A cabinet door is an open shell 40 mm deep, and its hinge edge has nothing to stick a seal to. We need a part that gives the seal a seat there. Take the door's outer hinge edge as x = 0 and its front face as y = 0.

The foam seal is 9 mm wide, lies at x = 15 to 24, and needs a flat seat at y = 40 along the hinge edge. The door's edge wall has its inner face at x = 1.5 and is 1.5 mm thick steel. Between the folds at bottom and top there are 1,786 mm.

Near each end a pivot sleeve of 20 mm diameter stands at x = 13, y = 27, with a plate on its inner end that reaches y = 38 and meets the edge wall up to y = 26. From there the plate's edge slants to x = 5 at y = 38. The plate lies 12.5 to 16.5 mm from the fold. Stay clear of sleeve and plate. The load is only the squeeze of the foam. Each kiosk has two such doors, hinged on opposite sides; that makes 400 parts a year.

I need a long flat seat, held from one side and thin enough to pass behind the pivots. An angle of 1 mm DC01 does it, laser-cut, folded once and spot welded to the door's edge wall before coating.

The wide leg runs from x = 1.5 to 25, so the whole seal has steel behind it with 1 mm beyond its edge. Its outer face lies at y = 40 and its inner one at 39, which leaves 1 mm to the pivot plate and 2 mm to the sleeve. The short leg is 10 mm deep, enough for a row of spot welds, and takes up x = 1.5 to 2.5.

At full length the short leg would come too close to the pivot plate, though. At y = 30 the plate's slanting edge stands at x = 2.67, only 0.17 mm from such a leg, and the spread of folding and welding can use that up and hold the leg off the wall. So the short leg and its fold are cut away over the last 25 mm at each end; the leg begins 8.5 mm past the plate, and clear of the sleeve too. At these ends the wide leg starts at x = 4, still 11 mm before the seal, and stands free, which is enough for the squeeze of the foam.

The wide leg is 1,786 mm long, the full space between the folds. With no holes and two like ends, one part turned end for end serves both doors.

The part in build123d (millimetres):

```python
"""Seal rail. Spot welded into a door's hinge stile, it carries the side seal."""

import math
from build123d import *

UP = (0, 0, 1)
RIGHT = (1, 0, 0)
FORE = (0, -1, 0)
AFT = (0, 1, 0)


def both(middle, half):
    return (middle - half, middle + half)


HEIGHT = 1892
SKIN = 1
PANEL = 1.5
BOTTOM = 92  # floor gap
HINGE_T = 5
ROOF = HEIGHT - HINGE_T
RETURN = 25  # where the wide leg ends, level with the cabinet flange that the seal closes against
DOOR_D = 40
DOOR_Z = (BOTTOM + 1, ROOF - 2)
AXES = {"x": RIGHT, "y": AFT, "z": UP}


def across(axis, at):
    """The plane square to an axis; its sketch coordinates are the other two axes, in their order."""
    return {"x": Plane((at, 0, 0), AFT, RIGHT), "y": Plane((0, at, 0), RIGHT, FORE), "z": Plane((0, 0, at), RIGHT, UP)}[axis]


def pad(sketch, axis, start, end, taper=0, mode=Mode.ADD):
    """Extrudes a sketch along an axis; a taper is draft, along +z."""
    extrude(across(axis, min(start, end)) * sketch, amount=abs(end - start), dir=AXES[axis], taper=taper, mode=mode)


def strip(path, t, radii=None):
    """Section of a bent sheet that lies to the left of the path. The inside radius is one thickness unless given."""
    points = [Vector(*p) for p in path]
    ways = [(b - a).normalized() for a, b in zip(points, points[1:])]
    left = lambda way: Vector(-way.Y, way.X)
    with BuildSketch() as sketch:
        with BuildLine():
            for side in (0, t):
                last = points[0] + left(ways[0]) * side
                for k, (corner, a, b) in enumerate(zip(points[1:], ways, ways[1:])):
                    turn = math.atan2(a.cross(b).Z, a.dot(b))
                    inside = radii[k] if radii else t
                    radius = inside + t if turn > 0 else inside
                    start, end = (corner + way * radius * math.tan(abs(turn) / 2) for way in (-a, b))
                    Line(last, start + left(a) * side)
                    last = end + left(b) * side
                    TangentArc(start + left(a) * side, last, tangent=a)
                Line(last, points[-1] + left(ways[-1]) * side)
            for end, way in ((points[0], ways[0]), (points[-1], ways[-1])):
                Line(end, end + left(way) * t)
        make_face()
    return sketch.sketch


DOOR_FLAT = (DOOR_Z[0] + 2 * PANEL, DOOR_Z[1] - 2 * PANEL)  # between the bends at bottom and top
ENDS = both(0, (DOOR_FLAT[1] - DOOR_FLAT[0]) / 2)
CUT_L, CUT_X = 25, 4  # at each end the short leg and its fold are cut away, to clear the pivot plate

with BuildPart() as rail:
    pad(strip([(RETURN, DOOR_D), (PANEL, DOOR_D), (PANEL, DOOR_D - 10)], SKIN), "z", *ENDS)
    with Locations(*[(0, DOOR_D, z) for z in ENDS]):
        Box(2 * CUT_X, DOOR_D, 2 * CUT_L, mode=Mode.SUBTRACT)

result = rail.part
```
